Every robot has two link tracks, 38 links each, so we need 228,000 of this link a year. Pitch is 8.2 mm. Positions across the track run from its inner edge; it may be up to 54 mm wide.

Links hinge on a headed steel pin, 1.5 mm across and 42 long, put in from the outer side. Its first 3.3 mm is a 1.68 collar that has to grip one link; the head is 2.4 x 0.8. The sprocket has 20 teeth per row, 2.4 thick, at 0.7 to 3.1 and 30.9 to 33.3, with 1.8 mm radius seats. The tips reach 1.4 mm outward past the line between two pins. The idler's two rims leave a gap from 9.5 to 24.0, which should keep the track in line.

A jammed track pulls 9.5 N. It runs on hall floors and a 10 degree board under a 900 g robot, and should scrub round when the robot turns.

A link that hinges on steel and scrapes over floors wants a tough plastic that slides well: PA6, moulded. Two side cores form the pin bores and meet in the middle knuckle.

Five knuckles interleave with the next link's four fingers, with 0.2 mm between them. Knuckle bores are 1.6 mm, so the 1.68 collar grips in the outer one, and finger bores are 1.7, so the hinge stays free. At 9.5 N the finger walls see about 0.3 MPa.

The shoe is open for 3.5 mm at its inner edge and has a 3.4 mm window further out. The teeth enter there with at least 0.4 mm to spare and drive on 3.5 mm barrels. Two guide horns, 13.7 mm over their outer faces, run in the idler's 14.5 mm gap.

A grouser stands over each hinge, 3.3 mm above the pin's axis. At 45 mm, an outer tab reaches 1.7 mm past the pin's head, so a wall rubs the tab first.

The model, in CadQuery:

```python
"""Track link."""

import math

import cadquery as cq

PITCH = 8.2
TRACK_W = 45
BARREL_R, HINGE_PLAY, SIDE_PLAY = 1.75, 0.25, 0.2
KNUCKLES = [(0, 4.2), (8.8, 13.2), (19.6, 24.2), (28.6, 35.4), (39.2, 42.5)]
FINGERS = [(a[1] + SIDE_PLAY, b[0] - SIDE_PLAY) for a, b in zip(KNUCKLES, KNUCKLES[1:])]
HINGE_L = KNUCKLES[-1][1]
SHOES, SHOE_Z, TAB_W = [(3.5, 30.4), (33.8, 41)], (-1, 0.6), 3.8
GROUSER_R, GROUSER_W, GROUSER_NOTCHES = 3.3, (2.5, 2.1), (11.2, 22.2, 32.2)
TREAD_RIBS = [(3.9, 5.3), (9.4, 8), (12.8, 14), (20, 18.8), (23.8, 25), (29.4, 27.8), (34.3, 36), (40.6, 39.4)]
RIB_W, RIB_Z, BAR_W, BAR_Z = 0.7, 1.6, 0.9, 2.4
HORN_X, HORN_BASE, HORN_H = (11, 22.5), (2.2, 3.8), 4.5  # guide horns
HORN_TAPER = 5
KNUCKLE_BORE, FINGER_BORE, BORE_LEAD = 1.6, 1.7, 0.3  # the pin slides through both links
EJECTOR_MARK, EJECTOR_X = (1.3, 0.15), 19.8


def block(x0, x1, y0, y1, z0, z1):
    return cq.Workplane("XY", origin=(x0, y0, z0)).box(x1 - x0, y1 - y0, z1 - z0, centered=False)


def rod_x(d, x0, x1, y=0):
    return cq.Workplane("YZ", origin=(x0, y, 0)).circle(d / 2).extrude(x1 - x0)


clear = BARREL_R + HINGE_PLAY

# grouser, over the hinge
side = (
    cq.Workplane("XZ")
    .polyline([(0, 0), (HINGE_L, 0), (HINGE_L, 2), (HINGE_L - 2.5, GROUSER_R + 0.1), (2.5, GROUSER_R + 0.1), (0, 2)])
    .close()
    .extrude(GROUSER_W[0], both=True)
)
notches = (
    cq.Workplane("XZ")
    .pushPoints([(x, GROUSER_R) for x in GROUSER_NOTCHES])
    .rect(3, 1)
    .extrude(GROUSER_W[0] + 1, both=True)
)
link = (
    cq.Workplane("YZ")
    .polyline([
        (-GROUSER_W[0] / 2, 0),
        (GROUSER_W[0] / 2, 0),
        (GROUSER_W[1] / 2, GROUSER_R + 0.2),
        (-GROUSER_W[1] / 2, GROUSER_R + 0.2),
    ])
    .close()
    .extrude(HINGE_L)
    .intersect(rod_x(2 * GROUSER_R, -1, HINGE_L + 1))
    .intersect(side.cut(notches))
)
link = link.cut(
    cq.Workplane("XY", origin=(EJECTOR_X, 0, GROUSER_R - EJECTOR_MARK[1]))
    .circle(EJECTOR_MARK[0] / 2)
    .extrude(EJECTOR_MARK[1] + 1)
)
for x0, x1 in FINGERS:
    link = link.cut(rod_x(2 * clear, x0 - SIDE_PLAY, x1 + SIDE_PLAY))

# shoe, hinge barrels and outer tab
for x0, x1 in SHOES:
    link = link.union(block(x0, x1, clear, PITCH - clear, *SHOE_Z))
    for a, b in KNUCKLES:
        if min(b, x1) > max(a, x0):
            link = link.union(block(max(a, x0), min(b, x1), 0, clear, *SHOE_Z))
link = link.union(block(SHOES[1][1], TRACK_W, (PITCH - TAB_W) / 2, (PITCH + TAB_W) / 2, *SHOE_Z))
for x0, x1 in KNUCKLES:
    link = link.union(rod_x(2 * BARREL_R, x0, x1))
for x0, x1 in FINGERS:
    link = link.union(block(x0, x1, PITCH - clear, PITCH, *SHOE_Z))
    link = link.union(rod_x(2 * BARREL_R, x0, x1, PITCH))

# tread ribs, and the bar across the tooth window
for a, b in TREAD_RIBS:
    link = link.union(
        cq.Workplane("XY", origin=(0, 0, SHOE_Z[1]))
        .polyline([
            (a - RIB_W / 2, clear),
            (a + RIB_W / 2, clear),
            (b + RIB_W / 2, PITCH - clear),
            (b - RIB_W / 2, PITCH - clear),
        ])
        .close()
        .extrude(RIB_Z - SHOE_Z[1])
    )
for left, right in (TREAD_RIBS[1:3], TREAD_RIBS[3:5]):
    link = link.union(block(left[1], right[1], PITCH - clear - RIB_W, PITCH - clear, SHOE_Z[1], RIB_Z))
bar = (PITCH - BAR_W) / 2, (PITCH + BAR_W) / 2
link = link.union(block(*KNUCKLES[3], *bar, SHOE_Z[1], BAR_Z))
link = link.cut(block(SHOES[0][1], SHOES[1][0], *bar, SHOE_Z[1], RIB_Z))

# guide horns
draft = 2 * HORN_H * math.tan(math.radians(HORN_TAPER))
for x in HORN_X:
    link = link.union(
        cq.Workplane("XY", origin=(x, PITCH / 2, SHOE_Z[0]))
        .rect(*HORN_BASE)
        .workplane(offset=-HORN_H)
        .rect(HORN_BASE[0] - draft, HORN_BASE[1] - draft)
        .loft()
    )

link = link.cut(rod_x(KNUCKLE_BORE, 0, TRACK_W))
link = link.cut(rod_x(FINGER_BORE, 0, TRACK_W, PITCH))
link = link.cut(
    cq.Workplane(
        obj=cq.Solid.makeCone(
            KNUCKLE_BORE / 2,
            KNUCKLE_BORE / 2 + BORE_LEAD / 2,
            BORE_LEAD,
            pnt=cq.Vector(HINGE_L - BORE_LEAD, 0, 0),
            dir=cq.Vector(1, 0, 0),
        )
    )
)

result = link
```
